- A guide block sticks out 7.5 mm past the end of the slide plate it carries. This cover fills out the slide to the block's end, over its top and down its left side, so that no step is left to catch dirt or fingers.
- Datums: the slide's end face, its underside, and the rail's midline.
- The end face runs from 29.5 mm left to 26.5 mm right and 9 mm up. On the left a skirt, 3 mm thick, hangs 13 mm down.
- It has two holes, 3 mm across and 7 deep, 8 mm either side of the midline and 4 mm up.
- The block is 50 mm wide, with its top level with the underside.
- A fixed stop, 20 mm across, passes with its axis 37 mm right of the midline and 5.5 mm below the underside.
- The customer's load plate lies on the slide's top and must not touch the cover.
- It carries no load, but travels at up to 3 m/s and stops hard. 3,000 a year.

With no load to carry, the cover can be light and hold itself. It is moulded in PA6-GF30 with two studs, 3.1 mm across and 6 long, that press into the slide's 3 mm holes. There are no screws to fit.

Its outline follows the slide's end face: 56 mm wide, with the 3 mm skirt on the left. It is 7.5 mm thick, so it ends level with the block. The top lies 1 mm below the slide's, so a load plate never rests on plastic, and the right edge clears the passing stop by 2 mm.

A solid bar 8 mm high would sink as it cooled. Three pockets, 5.5 mm deep, open toward the slide and leave walls and a floor of 2 mm. Between them stand two ribs of 3.5 mm, each behind a stud, so that the press force goes straight into the stud. All walls have 1° of draft away from the slide.

The model, in CadQuery:

```python
"""Near end cover.

X runs right from the rail's midline, Y up, and Z out from the slide's end face. The slide's underside lies at Y = 69.5.
SLIDE_LEFT and SLIDE_RIGHT are given from a line 28 left of the midline, so RAIL_X is taken off them.
"""

import cadquery as cq

RAIL_X = 28
BLOCK_TOP = 69.5
BLOCK_PITCH = 95
BLOCK_L = 51
END_COVER_TOP, END_COVER_WALL, END_COVER_RIB, PLASTIC_DRAFT = 77.5, 2, 3.5, 1
STUD_D, STUD_L, STUD_PITCH, STUD_UP, STUD_PRESS = 3, 6, 16, 73.5, 0.1  # two studs hold each end cover in the slide
SLIDE_L = 131
SLIDE_LEFT = -1.5
SLIDE_RIGHT = 54.5
SKIRT_T, SKIRT_BOTTOM = 3, 56.5
END_COVER_T = (BLOCK_PITCH + BLOCK_L - SLIDE_L) / 2

STUDS = [(s * STUD_PITCH / 2, STUD_UP) for s in (-1, 1)]

left, right, skirt, r = SLIDE_LEFT - RAIL_X, SLIDE_RIGHT - RAIL_X, SLIDE_LEFT + SKIRT_T - RAIL_X, (STUD_D + STUD_PRESS) / 2
front = (
    cq.Sketch()
    .polygon([
        (left, SKIRT_BOTTOM),
        (skirt, SKIRT_BOTTOM),
        (skirt, BLOCK_TOP),
        (right, BLOCK_TOP),
        (right, END_COVER_TOP),
        (left, END_COVER_TOP),
        (left, SKIRT_BOTTOM),
    ])
    .vertices("not >Y")
    .fillet(0.5)
    .reset()
    .vertices(">Y")
    .fillet(0.6)
    .reset()
)
walls = [left + END_COVER_WALL, *[x + s * END_COVER_RIB / 2 for x, _ in STUDS for s in (-1, 1)], right - END_COVER_WALL]

cover = cq.Workplane("XY").placeSketch(front).extrude(END_COVER_T, taper=PLASTIC_DRAFT)

for start, end in zip(walls[::2], walls[1::2]):
    cell = cq.Sketch().rect(end - start, END_COVER_TOP - BLOCK_TOP - 2 * END_COVER_WALL).vertices().fillet(0.8).reset()
    pocket = (
        cq.Workplane("XY", origin=((start + end) / 2, STUD_UP, 0))
        .placeSketch(cell)
        .extrude(END_COVER_T - END_COVER_WALL, taper=PLASTIC_DRAFT)
    )
    cover = cover.cut(pocket)

stud = (
    cq.Workplane("XZ")
    .polyline([(0, 0), (r, 0), (r, 1 - STUD_L), (r - 0.4, -STUD_L), (0, -STUD_L)])
    .close()
    .revolve(360, (0, 0, 0), (0, 1, 0))
)
for x, y in STUDS:
    cover = cover.union(stud.translate((x, y, 0)))

result = cover
```
